This is the lower half of a 38 mm thick, 115 mm long body for a puppy-shaped desk fan; 100,000 are needed a year. The origin is the head's tilt axis at seam height, x toward the tail. The head's lug, 10 mm wide over its two friction washers, turns on an M3 screw with a 5.5 mm lock nut, needs 0.3 N·m of friction and must stop when the head is level. An 18.6 × 69.5 mm cell lies on the body's axis from x = 17.5, under a 21 mm wide circuit board 11.3 mm above the seam. Four 11 mm legs run to feet 80 mm below the axis, at x = −9, y = ±41.5 and x = 75.5, y = ±38.5. The upper half is held by 2.2 mm screws at x = 13 and at x = 91, y = ±8.5. The tail's 9.6 × 5 mm neck leaves at x = 96, held by a 12.4 × 7.8 mm flange, 2.4 mm thick, inside the wall. A 50 N push on the back passes into the legs. Moulds take no slanted cores.

ABS, injection-moulded and opened at the seam, gives a 2.5 mm wall with all its seats in one piece. Four 1.2 mm cross ribs cradle the cell in a 19 mm bore, and their horns carry the board's edges.

Each leg gets a closed pocket with a 1.4 mm wall, which keeps cement and leg away from the cell. The pockets follow the leaning legs, but their mouths are squared on the inner side, so they draw without slanted cores.

Two 2 mm cheeks stand 10 mm apart at the pivot. One is free, so the screw can draw it against its washer. The other is stiffened by a box into which the nut drops from the seam. A side pin forms the pivot holes, and a notch in the flank, half of a 7.4 mm hole, admits the screw and its washers. The neck slot ends where the lug must stop. A 1.2 mm high lip locates the upper half, and the screw heads sit in wells underneath.

The part in FreeCAD (millimetres):

```python
"""Belly shell. The origin lies in the seam, 35 mm behind the tilt axis, so the pivot is at x = -35."""

import math

import FreeCAD as App
import Part
from FreeCAD import Vector

DRAFT, BOSS_DRAFT = 0.6, 1
PLAY = 0.2
LUG_R = 7
LUG_W = 9
PIVOT_HOLE = 3.2
WASHER, WASHER_SEAT = (10, 5.3, 1), 0.5  # nylon washer M5
BODY_Z, BODY_R, RUMP_X, RUMP_R = 80, 19, 61, 14
WALL, LIP_W, LIP_H, RIB_T = 2.5, 1.1, 1.2, 1.2
PIVOT_X, CHEEK_T, CHEEK_LEAD, DRIVER_HOLE = -35, 2, 0.8, 7.4
NUT_FLATS = 5.5
NUT_H = 4
KEEL_T, KEEL_Z = 1.5, -7.7
LEG_L, LEG_D, FOOT_D, FOOT_ROUND = 85.5, 11, 7, 1.8
STANCE = [(-44, 41.5, 19, 24.5), (40.5, 38.5, 0, 20)]
LEG_SEAT = 14
LEG_LAND = 1.2
LEG_MITRE = 45
SOCKET_WALL, BOND_LINE = 1.4, 0.05
TOWER_X, TOWER_Z, REAR_TOWER_X, REAR_TOWER_Y = -22, 9, 56, 8.5
BODY_SCREWS = [(TOWER_X, 0, TOWER_Z), (REAR_TOWER_X, -REAR_TOWER_Y, LIP_H), (REAR_TOWER_X, REAR_TOWER_Y, LIP_H)]
CELL_D = 18.6
CELL_Z = 0
BAY_D, CRADLES = 19, (3, 17, 31, 47.5)
BOARD_W = 21
BOARD_Z = 11.3
TAIL_NECK, TAIL_FLANGE = (9.6, 5), (12.4, 7.8, 2.4)
CLEAR_22 = 2.4
BOSS_22 = 4.6
WELL_22 = 4.6
WELL_FLOOR = 1.6


def sin(angle):
    return math.sin(math.radians(angle))


def cos(angle):
    return math.cos(math.radians(angle))


def tan(angle):
    return math.tan(math.radians(angle))


SLOPE = tan(DRAFT)
CHEEK_Y = LUG_W / 2 - WASHER_SEAT + WASHER[2]
NUT_Y = CHEEK_Y + CHEEK_T - PLAY
LEG_TOP = LEG_D / 2 - LEG_SEAT * tan(BOSS_DRAFT)
SOLE = math.degrees(math.atan(math.hypot(*map(tan, STANCE[0][2:]))))  # the front legs' lean: they stand on their soles, the rear ones on their toes


def leg_place(x, y, rake, splay, side):
    way = Vector(tan(rake), -side * tan(splay), 1).normalize()
    lean, toe = math.degrees(way.getAngle(Vector(0, 0, 1))), FOOT_D / 2 - FOOT_ROUND
    z = FOOT_ROUND - toe * sin(lean) - (FOOT_ROUND - toe * sin(SOLE)) * cos(lean) / cos(SOLE)
    front = (Vector(0, 0, 1) - way * way.z).normalize()
    return App.Placement(Vector(x, side * y, z), App.Rotation(front, way.cross(front), way, "ZXY"))


LEGS = [leg_place(*pair, side) for pair in STANCE for side in (-1, 1)]
SOCKETS = [
    App.Placement(leg.multVec(Vector(0, 0, LEG_L)) - Vector(0, 0, BODY_Z), leg.Rotation)
    for leg in LEGS
]


def both_sides(*points):
    return [*points, *[(-u, v) for u, v in points[::-1]]]


def prism(points, start, end):
    """A prism along x, its outline given in y and z."""
    outline = [Vector(start, y, z) for y, z in points]
    return Part.Face(Part.makePolygon(outline + outline[:1])).extrude(Vector(end - start, 0, 0))


def rectangle(x, y, z, length, width):
    u, v = length / 2, width / 2
    corners = [(-u, -v), (u, -v), (u, v), (-u, v), (-u, -v)]
    return Part.makePolygon([Vector(x + dx, y + dy, z) for dx, dy in corners])


def slot(length, width):
    """The outline of a slot along x, length over its round ends."""
    r, u = width / 2, (length - width) / 2
    return Part.Wire([
        Part.makeLine(Vector(-u, r, 0), Vector(u, r, 0)),
        Part.Arc(Vector(u, r, 0), Vector(u + r, 0, 0), Vector(u, -r, 0)).toShape(),
        Part.makeLine(Vector(u, -r, 0), Vector(-u, -r, 0)),
        Part.Arc(Vector(-u, -r, 0), Vector(-u - r, 0, 0), Vector(-u, r, 0)).toShape(),
    ])


def block(x, y, length, width, start, end, draft=DRAFT):
    """A drafted block along z: length by width at start, wider toward end."""
    grow = 2 * abs(end - start) * tan(draft)
    return Part.makeLoft(
        [rectangle(x, y, start, length, width), rectangle(x, y, end, length + grow, width + grow)],
        True, True,
    )


def post(d, start, end, x, y, draft=BOSS_DRAFT):
    """A drafted round post or hole along z: d across at start, wider toward end."""
    high = abs(end - start)
    return Part.makeCone(
        d / 2, d / 2 + high * tan(draft), high, Vector(x, y, start), Vector(0, 0, end - start)
    )


def pin_hole(d, floor, mouth, x, y):
    """A cored hole, d across at the mouth."""
    return post(d - 2 * abs(mouth - floor) * SLOPE, floor, mouth, x, y, DRAFT)


def half_plan(inset):
    """Half of the body's outline in the seam: a ball at the neck, a rounded rump."""
    r, end, corner = BODY_R - inset, RUMP_X - inset, RUMP_R - inset
    neck, side = Vector(PIVOT_X - r, 0, 0), Vector(PIVOT_X, -r, 0)
    bend, rump = Vector(end - corner, -r, 0), Vector(end, corner - r, 0)
    ball_mid = Vector(PIVOT_X - r * cos(45), -r * sin(45), 0)
    bend_mid = Vector(end - corner + corner * sin(45), corner - r - corner * cos(45), 0)
    return Part.Face(Part.Wire([
        Part.Arc(neck, ball_mid, side).toShape(),
        Part.makeLine(side, bend),
        Part.Arc(bend, bend_mid, rump).toShape(),
        Part.makeLine(rump, Vector(end, 0, 0)),
        Part.makeLine(Vector(end, 0, 0), neck),
    ]))


def trunk(inset):
    return half_plan(inset).revolve(Vector(0, 0, 0), Vector(1, 0, 0), 360)


def half_shell():
    """The lower half of the body's wall. Its neck slot ends where the lug stops."""
    upper = Part.makeBox(4 * RUMP_X, 4 * BODY_R, 2 * BODY_R, Vector(-2 * RUMP_X, -2 * BODY_R, 0))
    rise = Vector(0, 0, LIP_H)
    lip = half_plan(WALL - LIP_W).extrude(rise).cut(half_plan(WALL).extrude(rise))
    lip = lip.fuse(lip.mirror(Vector(0, 0, 0), Vector(0, 1, 0))).removeSplitter()
    shell = trunk(0).cut(trunk(WALL)).cut(upper).fuse(lip)
    for end in (-LUG_R - BODY_R * SLOPE, 2 * LIP_H):
        shell = shell.cut(block(PIVOT_X - BODY_R, 0, 2 * BODY_R, LUG_W + 1.4, 0, end, -DRAFT))
    neck = slot(*TAIL_NECK).rotated(Vector(0, 0, 0), Vector(0, 1, 0), 90)
    tail = Part.Face(neck.translated(Vector(RUMP_X, 0, 0))).extrude(Vector(-WALL - 1, 0, 0))
    driver = Part.makeCylinder(
        DRIVER_HOLE / 2, 4 * WALL, Vector(PIVOT_X, BODY_R - 2 * WALL, 0), Vector(0, 1, 0)
    )
    return shell.cut(tail).cut(driver)


def mitre(end):
    """The slanted face of a leg's upper end, which keys the leg and keeps it clear of the cell."""
    return (
        end.multVec(Vector(LEG_TOP - LEG_LAND, 0, 0)),
        end.Rotation.multVec(Vector(-cos(LEG_MITRE), 0, sin(LEG_MITRE))),
    )


def socket(end, grow):
    """The closed pocket that a leg is cemented into, or grown, the pocket's wall."""
    heel = end.multVec(Vector(-LEG_D / 2, 0, (LEG_LAND - LEG_TOP - LEG_D / 2) / tan(LEG_MITRE)))
    front = end.Rotation.multVec(Vector(1, 0, 0))
    outward = Vector(front.x, front.y, 0).normalize()
    width, flare = 2 * (LEG_TOP + grow), 4 * LEG_SEAT * tan(BOSS_DRAFT)
    top = slot(LEG_D + width, width)
    bottom = slot(LEG_D + width + flare, width + flare)
    pocket = Part.makeLoft(
        [
            top.translated(Vector(-LEG_D / 2, 0, grow)),
            bottom.translated(Vector(-LEG_D / 2, 0, grow - 2 * LEG_SEAT)),
        ],
        True, True,
    )
    pocket.Placement = end
    # the mouth is square on its inner side, for a mould without slanted cores
    inner = (heel, (Vector(0, 0, tan(BOSS_DRAFT)) - outward).normalize())
    for point, normal in (mitre(end), inner):
        beyond = Part.makeCylinder(4 * LEG_SEAT, 4 * LEG_SEAT, point + normal * grow, normal)
        pocket = pocket.cut(beyond)
    return pocket


horn = [(BOARD_W / 2 + RIB_T, BOARD_Z), (BODY_R - 2 * WALL, -1), (BODY_R, -1), (BODY_R, -BODY_R)]
flats, nut_back = NUT_FLATS / 2 + 0.05, NUT_Y + NUT_H + PLAY

# Cradle of the cell; its horns carry the board's edges
cradles = [block(x, 0, RIB_T, 2 * BODY_R, BOARD_Z, -BODY_R) for x in CRADLES]
part = cradles[0].multiFuse(cradles[1:])
part = part.common(prism(both_sides(*horn), 0, RUMP_X))
bay_z = CELL_Z + (BAY_D - CELL_D) / 2
left, right = Vector(0, -BAY_D / 2, bay_z), Vector(0, BAY_D / 2, bay_z)
bay = Part.Face(Part.Wire([
    Part.Arc(left, Vector(0, 0, bay_z - BAY_D / 2), right).toShape(),
    Part.makePolygon([
        right,
        Vector(0, BAY_D / 2 + PLAY, bay_z + BODY_R),
        Vector(0, -BAY_D / 2 - PLAY, bay_z + BODY_R),
        left,
    ]),
])).extrude(Vector(RUMP_X, 0, 0))
part = part.cut(bay)
for end in SOCKETS:
    part = part.fuse(socket(end, SOCKET_WALL))
for x, y, z in BODY_SCREWS:
    part = part.fuse(post(WELL_22 + 2 * RIB_T, z, -BODY_R, x, y))
tail_rib_x = RUMP_X - WALL - TAIL_FLANGE[2] - (RIB_T + PLAY) / 2
part = part.fuse(
    block(tail_rib_x, 0, RIB_T, 2 * REAR_TOWER_Y - BOSS_22 - 1, TAIL_NECK[0] / 2, -BODY_R)
)  # backs the tail's root

# Keel from the lug's stop to the front screw
part = part.fuse(block(TOWER_X - BODY_R, 0, 2 * BODY_R, KEEL_T, KEEL_Z, KEEL_Z - BODY_R))

# Cheeks of the pivot, with a lead-in. The screw draws the free one against its washer
lead_in = prism(
    both_sides((CHEEK_Y, WASHER[0] / 2 - PLAY), (CHEEK_Y + CHEEK_LEAD, LUG_R)), -RUMP_X, RUMP_X
)
for side in (-1, 1):
    cheek = block(
        PIVOT_X, side * (CHEEK_Y + CHEEK_T / 2),
        2 * LUG_R, CHEEK_T - 2 * (LUG_R + 1) * SLOPE,
        LUG_R, -BODY_R,
    )
    corners = [
        edge for edge in cheek.Edges
        if edge.CenterOfMass.z > LUG_R - 0.01 and abs(edge.CenterOfMass.x - PIVOT_X) > 1
    ]
    part = part.fuse(cheek.makeFillet(5, corners).cut(lead_in))

# The other is stiffened by a box, in which the nut drops onto a vee
part = part.fuse(
    block(
        PIVOT_X, -nut_back - RIB_T + (NUT_H + CHEEK_T) / 2,
        NUT_FLATS + 2 * CHEEK_T, NUT_H + CHEEK_T,
        flats, flats - LUG_R - BODY_R,
    )
)
nut_outline = [
    (-flats, LUG_R),
    (-flats, -flats * tan(30)),
    (0, -flats / cos(30)),
    (flats, -flats * tan(30)),
    (flats, LUG_R),
    (-flats, LUG_R),
]
nut = Part.Face(
    Part.makePolygon([Vector(PIVOT_X + u, -NUT_Y, v) for u, v in nut_outline])
).extrude(Vector(0, -NUT_H - PLAY, 0))
part = part.cut(nut)
part = part.cut(
    block(
        PIVOT_X, -nut_back + (NUT_H - RIB_T) / 2,
        2 * flats, NUT_H - RIB_T,
        -flats * tan(30), -flats * tan(30) - BODY_R,
        -DRAFT,
    )
)

part = part.common(trunk(WALL - 0.7)).fuse(half_shell())
pivot = Part.makeCylinder(
    PIVOT_HOLE / 2, 2 * (nut_back + CHEEK_T),
    Vector(PIVOT_X, -nut_back - CHEEK_T, 0), Vector(0, 1, 0),
)
part = part.cut(pivot)
for end in SOCKETS:
    part = part.cut(socket(end, BOND_LINE))
for x, y, z in BODY_SCREWS:
    part = part.cut(post(WELL_22, z - WELL_FLOOR, -BODY_R, x, y))
    part = part.cut(pin_hole(CLEAR_22, z - WALL, z, x, y))

result = part.removeSplitter()
Part.show(result)
```
